- Common axis of roof, nose frame, hatch and head in a transforming toy.
- Datum: the toy's middle plane. All bores lie on one line, the same on both sides:
  - head hub: 0 to 3.9, bore 2.2, turns
  - hatch ears: 4.4 to 6.2, bore 2.2, turn
  - torsion spring, right side only: 7 to 10, inside 3.0
  - frame ears: 11.1 to 13.8, bore 1.97, fixed
  - roof lugs: 14.4 to 16.9, bore 2.1, turn
- Goes in from the right with a hand press, through all of them, with the loose parts held roughly in line by a jig.
- Must not creep out in play.
- Load: 10 N between roof and frame, half on each side.
- 100,000 a year.

The smallest bores call for 2 mm steel. The worst bending is between a roof lug and the frame ear beside it, 3.2 mm apart at their middles: 5 x 3.2 / 0.785 = 20 MPa. Soft cold-heading wire is ample.

A head of 3.6 mm, formed from the wire, stays 0.3 mm outside the right lug, so that the roof turns freely. Nothing in the toy stops it there, so the hand press needs a stop that leaves the head's underside 17.2 mm from the middle. A knurl where the pin sits in the right frame ear holds it in the plastic. The rest stays smooth, since three parts turn on it.

The pin has to find eight openings in a row, so its tip is a 45° point, 0.6 mm long, that draws each part into line.

The length follows: 17.2 mm to the middle, 16.9 mm to the far side of the left lug, and the point beyond that. At 35 mm the left lug still runs on the full diameter.

CAD program (FreeCAD, mm):

```python
"""Cowl pin. The head's underside is z = 0, 17.2 mm right of the toy's middle plane; the shank runs to -z, toward the left.

The knurl isn't drawn: it lies 3.6 to 5.9 mm under the head and measures 2.05 to 2.08 mm over its crests, to pass the right lug's 2.1 mm bore.
"""

import FreeCAD as App
import Part
from FreeCAD import Vector

PIN_D, PIN_HEAD, PIN_HEAD_H, PIN_POINT = 2, 3.6, 0.8, 0.6
COWL_PIN_L = 35

length = COWL_PIN_L
tip = PIN_POINT

r = PIN_D / 2
point = Part.makeCone(r - tip, r, tip, Vector(0, 0, -length))
shank = Part.makeCylinder(r, length - tip, Vector(0, 0, tip - length))
head = Part.makeCylinder(PIN_HEAD / 2, PIN_HEAD_H)
head = head.makeFillet(0.3, [e for e in head.Edges if abs(e.CenterOfMass.z - PIN_HEAD_H) < 1e-4])

result = shank.multiFuse([point, head]).removeSplitter()
Part.show(result)
```
